A travelling bridge runs on two raised runway beams, each 9760 mm long. This part is the upright middle of a beam, between its two flanges.

- Heights from the floor: top of the lower flange 3250 mm, underside of the upper flange 3530 mm. Both flanges are 150 mm wide and 10 mm thick, and a 40 mm square rail lies on the upper one.
- Columns carry the beam at three places; the longer span is 5310 mm.
- Load: two wheels 950 mm apart, up to 5.5 kN each and 10 kN together, anywhere along the beam.
- Light cable trays are attached to the side of one beam.
- Bars reach the shop in 6 m lengths.
- Dusty, under a roof.
- 80 a year, if each beam uses two.

The flanges leave exactly 280 mm between them, so a standing flat of that width fills the gap and needs no other shape. I take it 8 mm thick. With 10 kN close to a column the shear is 10 000/(8 x 280) = 4.5 MPa. Under a wheel, rail and flange spread 5.5 kN over at least 100 mm, which is about 7 MPa. At 35 times its thickness in height, the web needs no stiffeners at such stresses.

A 9760 mm runway can't come from one 6 m bar. I halve it, so every web is 4880 mm long and all four are alike, butt-welded end to end. S235 is ample and welds easily to the flanges. The piece is sawn square, with no holes: the trays are welded on.

The model, in FreeCAD:

```python
"""Runway web."""

import FreeCAD as App
import Part
from FreeCAD import Vector

RUNWAY_HALF = 4880
RUNWAY_WEB = (8, 280)

width, height = RUNWAY_WEB
length = RUNWAY_HALF

# A length of bar along x, about the origin
result = Part.makeBox(length, width, height, Vector(-length / 2, -width / 2, -height / 2))
Part.show(result)
```
